This plate closes a gear case and carries the output shaft's bearings. Datum: front face, on the output's axis; up is positive.

It sits in a recess 46 x 53.5 x 7 mm with 1.8 mm corners, centred 2.25 mm up. Two flanged bearings, 8 x 16 x 5 with 18 x 1.1 flanges, have their outer faces 1.9 mm ahead and 12.0 mm behind. The rear one takes 310 N. A 3 mm axle, 15.75 mm up, ends 6.2 mm behind the face and needs support; the gear on it starts at 11.0 mm.

A clamp ring with a 19.3 mm recess, 2 mm deep, bolts on with 8-32 screws at (±12.7, 0), and a bracket at (±12.7, 24). The bracket passes on 6.4 N m. Four M2 countersunk screws sit at (±20.25, 2.25 ±24). Four M3 cap screws at (±15.5, 2.25 ±15.5) must lie below the face. We need 500 yearly.

The gears mesh properly only if the bearing bore and axle hole are true to each other, so both are cut in one set-up. The plate is milled from 6061.

It is 7 mm thick, which gives the 8-32 screws over 6 mm of thread. The bearings need more length than that, so a 20.5 mm hub runs back to 10.9 mm and a 19.05 mm boss stands 0.8 mm forward. One straight 15.99 mm bore goes through both. The bearings press in from either end, each flange stopping on a face, and no inner shoulder is needed. The hub wall is 2.25 mm.

An 8 mm lug joins the hub and holds the axle's end in a 3.02 mm hole, an easy fit because the other end is pressed. It stops 0.1 mm short of the gear on the axle and so keeps it in place. Counterbores 3.8 mm deep sink the 3 mm M3 heads.

The model, in CadQuery:

```python
"""Front plate. Origin: the front face, on the output's axis."""

import math
import cadquery as cq

INCH = 25.4
LEAD = 0.3  # lead-in chamfers and broken edges
UNC_8_32 = (4.17, INCH / 32, 3.4, 4.4)
M2 = (2, 0.4, 1.6, 2.2)
M3 = (3, 0.5, 2.5, 3.4)
MODULE = 0.5
PINION_TEETH, WHEEL_TEETH, GEAR_TEETH = 18, 36, 45
LAY_UP = MODULE * (PINION_TEETH + GEAR_TEETH) / 2  # layshaft above the output
LAY_TO_MOTOR = MODULE * (PINION_TEETH + WHEEL_TEETH) / 2
MOTOR_UP = LAY_UP - LAY_TO_MOTOR  # motor, case and cover above the output
CASE_W = 49
CASE_H = 56.5
CASE_RIM = 1.5
CORNER_X, CORNER_Y = 20.25, 24
PLATE_CORNER = 1.8
PLATE_T, PLATE_PLAY = 7, 0.05
PLATE_W, PLATE_H = CASE_W - 2 * CASE_RIM, CASE_H - 2 * CASE_RIM
BOSS_D, BOSS_L = 3 / 4 * INCH, 0.8  # stands in the clamp ring's recess
HUB_D, HUB_DEPTH, LUG_D, LUG_BLEND = 20.5, 10.9, 8, 5
AXLE_HOLE_D, AXLE_HOLE_DEEP = 3.02, 6.5
CORNER_SINK_D = 4.4  # for ISO 7046 M2
MOUNT_PITCH = INCH
BRACKET_SCREW_UP = 24
MOTOR_SCREW_BORE = 6
MOTOR_SCREW_SEAT = 3.8
BEARING_D = 16
BEARING_PRESS = 0.01
MOTOR_PITCH = 31


def pair(radius, angle):
    """Two opposite points."""
    x, y = radius * math.cos(math.radians(angle)), radius * math.sin(math.radians(angle))
    return [(x, y), (-x, -y)]


CORNER_SCREWS = [(i * CORNER_X, j * CORNER_Y) for j in (-1, 1) for i in (-1, 1)]
MOTOR_SCREWS = [(i * MOTOR_PITCH / 2, j * MOTOR_PITCH / 2) for j in (-1, 1) for i in (-1, 1)]
MOTOR_SCREW_HEADS = [(x, y + MOTOR_UP) for x, y in MOTOR_SCREWS]
MOUNT_SCREWS = pair(MOUNT_PITCH / 2, 0)
BRACKET_SCREWS = [(x, BRACKET_SCREW_UP) for x, _ in MOUNT_SCREWS]


def plate_hub():
    """The bearing hub, with a lug for the layshaft's axle."""
    lug = (
        cq.Workplane("XY")
        .center(0, LAY_UP / 2)
        .slot2D(LAY_UP + LUG_D, LUG_D, 90)
        .extrude(-HUB_DEPTH)
    )
    return (
        cq.Workplane("XY")
        .circle(HUB_D / 2)
        .extrude(-HUB_DEPTH)
        .union(lug)
        .edges("|Z")
        .filter(lambda e: 1 < e.Center().y < HUB_D / 2 and abs(e.Center().x) > 1)
        .fillet(LUG_BLEND)
    )


front = cq.Workplane("XY")

plate = (
    cq.Workplane("XY")
    .center(0, MOTOR_UP)
    .rect(PLATE_W - 2 * PLATE_PLAY, PLATE_H - 2 * PLATE_PLAY)
    .extrude(-PLATE_T)
    .edges("|Z")
    .fillet(PLATE_CORNER)
    .faces("<Z")
    .edges()
    .chamfer(LEAD)
    .union(plate_hub())
    .union(cq.Workplane("XY").circle(BOSS_D / 2).extrude(BOSS_L))
)

plate = (
    plate.copyWorkplane(cq.Workplane("XY", origin=(0, 0, BOSS_L)))
    .hole(BEARING_D - BEARING_PRESS)
    .faces(">Z")
    .edges()
    .chamfer(LEAD)
    .faces("<Z")
    .wires(cq.selectors.LengthNthSelector(0))
    .edges()
    .chamfer(LEAD)
)

plate = (
    plate.copyWorkplane(cq.Workplane("XY", origin=(0, LAY_UP, -HUB_DEPTH)))
    .circle(AXLE_HOLE_D / 2)
    .cutBlind(AXLE_HOLE_DEEP)
    .copyWorkplane(front)
    .pushPoints(MOUNT_SCREWS + BRACKET_SCREWS)
    .hole(UNC_8_32[0])
    .copyWorkplane(front)
    .pushPoints([(x, y + MOTOR_UP) for x, y in CORNER_SCREWS])
    .cskHole(M2[3], CORNER_SINK_D, 90)
    .copyWorkplane(front)
    .pushPoints(MOTOR_SCREW_HEADS)
    .cboreHole(M3[3], MOTOR_SCREW_BORE, MOTOR_SCREW_SEAT)
)

result = plate
```
